On a battery's control board, 150 A must pass from a soldered copper rail, 12 wide and 3 thick, to a 3 mm busbar or lug bolted on with two M6 × 12 bolts, 19 apart, under washers 1.5 thick. Rail and board, 5 mm together, have two 4.3 holes 32 apart, in line with the bolts and centred on them; the bolts are tightened to 5 N m, which the solder alone shouldn't bear. A cooling plate surrounds the place, with an opening 46 long, and its top is 5 above the rail: the bolted copper should clear it by as much again. The yearly number is 600.

Solder joins this block to the rail, threads join it to the cable, and it has to stand clear of the cooling plate. Free-cutting brass solders, taps and mills well, and 600 a year don't call for a mould.

The block is 14 × 38 and 10 high, so the copper on it lies 5 above the cooling plate. Two M6 threads go right through. With 3 mm of copper and the washer, the bolts engage 7.5 mm and end 2.5 short of the rail.

Two pegs, 4 across and 4.8 long, are milled on the underside and soldered into the holes of rail and board. They take the tightening torque: 5 N m over 32 mm is 156 N each, or 12 MPa of shear. They end 0.2 inside the board's far face.

The model, in OpenSCAD:

```openscad
// BMS terminal.

$fn = 96;

bms_terminal = [14, 38, 10];
terminal_corner = 1;
terminal_screw = 6;  // two M6
terminal_holes = 19;
terminal_peg = [4, 4.8];
peg_pitch = 32;
eps = 0.01;

module rounded_rectangle(size, r) {
    offset(r = r)
        square([size[0] - 2 * r, size[1] - 2 * r], center = true);
}

difference() {
    linear_extrude(height = bms_terminal[2])
        rounded_rectangle(bms_terminal, terminal_corner);

    for (side = [-1, 1])
        translate([0, side * terminal_holes / 2, -eps])
            cylinder(d = terminal_screw, h = bms_terminal[2] + 2 * eps);
}

for (side = [-1, 1])
    translate([0, side * peg_pitch / 2, -terminal_peg[1]])
        cylinder(d = terminal_peg[0], h = terminal_peg[1] + eps);
```
